- Part of a screen hinge: it turns on an upright shaft and carries the screen's two tilt pivots.
- Datum: middle of the tilt axis; x right, y rearward, z up.
- Right pivot: 4.0 mm journal. A 7.6 mm collar bears on the outer face at x = 18, and a 7 mm washer on the inner face, clamped with 630 N as a friction brake.
- Left pivot: 6.0 mm hollow plastic pin, its shoulder at x = -18.
- Below: a post 11.1 mm across ends at z = -7.02. The upright shaft's seat is 8.15 mm with flats 6.65 apart that face front and rear, to be a press fit.
- A cover with a 5.1 mm inside radius surrounds it.
- It must stop the screen a little past flat (180° open). The steel bracket that it meets has its rear face 3.5 mm behind the tilt axis. Load: 10 N at 147 mm.
- Annual quantity 100,000.

Two pivots in line and a base at right angles make a U, and I press it from 1.52 mm 16MnCr5. The ears are drilled after bending, so errors in the bends don't put the pivots out of line. Case-hardening protects the brake faces, which carry 630 N on about 25 mm², or 25 MPa. The inner one must be flat under the whole washer, which reaches 3.5 mm below the axis. So the bends are 1.8 mm in inside radius, which keeps the face flat to 3.7 mm. With 2.3 mm the bend would begin at 3.2 mm, and the washer's rim would ride 0.02 mm up it.

The U is 36 mm across and 10 mm wide, with ear tops of 5 mm radius to fit the cover. Holes are 4.1 mm on the right and 6.2 on the left. The base takes the upright shaft in a hole of 8.06 mm with flats 6.56 apart, tight by 0.09 mm.

A tail, 22 mm wide, runs from the base to 12 mm behind the axis. The bracket meets its edge at 189° open. There, 1.47 N m on a 12.7 mm lever makes 115 N. Over the 7 mm from tip to base that bends the tail with 95 MPa, which this steel carries easily.

CAD program (FreeCAD, mm):

```python
"""Yoke."""

import FreeCAD as App
import Part
from FreeCAD import Vector

PLATE_T = 1.52
YOKE_L, YOKE_W, YOKE_BEND, YOKE_TOP, TAIL = 36, 10, 1.8, -5.5, (22, 12)  # the bend begins below the 7 mm brake washer
SWIVEL_D = 8
SWIVEL_FLAT = 3.25
KEYED_PLAY = 0.06
TILT_D = 4
SHANK_D = 6
EAR_HOLES = (1, TILT_D + 0.1), (-1, SHANK_D + 0.2)  # right and left


def d_hole(d, flat, z, depth):
    """Keys a plate to a shaft with two flats."""
    width = 2 * flat + KEYED_PLAY
    flats = Part.makeBox(2 * d, width, depth, Vector(-d, -width / 2, z))
    return Part.makeCylinder((d + KEYED_PLAY) / 2, depth, Vector(0, 0, z)).common(flats)


def yoke_plan(half, z):
    """The yoke from above, out to x = half; the tail stops the lid just past flat."""
    w, t = YOKE_W / 2, TAIL[0] / 2
    points = [(-half, -w), (half, -w), (half, w), (t, w), (t, TAIL[1]), (-t, TAIL[1]), (-t, w), (-half, w)]
    outline = Part.makePolygon([Vector(px, py, z) for px, py in points + points[:1]])
    plan = Part.Face(outline).extrude(Vector(0, 0, -z))
    corners = [
        e for e in plan.Edges
        if abs(e.CenterOfMass.z - z / 2) < 1e-6 and abs(e.CenterOfMass.x) < t + 0.1
    ]
    return plan.makeFillet(0.8, corners)


def bent_block(length, z, r):
    """A block from z up to 0, with its two lower long edges rounded."""
    block = Part.makeBox(length, 4 * TAIL[1], -z, Vector(-length / 2, -2 * TAIL[1], z))
    bends = [
        e for e in block.Edges
        if abs(e.CenterOfMass.z - z) < 1e-6 and abs(e.CenterOfMass.x) > 1
    ]
    return block.makeFillet(r, bends)


x, low = YOKE_L / 2, YOKE_TOP - PLATE_T
yoke = (
    bent_block(YOKE_L, low, YOKE_BEND + PLATE_T)
    .cut(bent_block(YOKE_L - 2 * PLATE_T, YOKE_TOP, YOKE_BEND))
    .common(yoke_plan(x + 1, low))
)
for s, d in EAR_HOLES:
    start, top, end = Vector(s * x, -YOKE_W / 2, 0), Vector(s * x, 0, YOKE_W / 2), Vector(s * x, YOKE_W / 2, 0)
    outline = Part.Wire([Part.Arc(start, top, end).toShape(), Part.LineSegment(end, start).toShape()])
    ear = Part.Face(outline).extrude(Vector(-s * PLATE_T, 0, 0))
    hole = Part.makeCylinder(d / 2, PLATE_T, Vector(s * x, 0, 0), Vector(-s, 0, 0))
    yoke = yoke.fuse(ear).removeSplitter().cut(hole)
yoke = yoke.cut(d_hole(SWIVEL_D, SWIVEL_FLAT, low, PLATE_T))

result = yoke.removeSplitter()
Part.show(result)
```
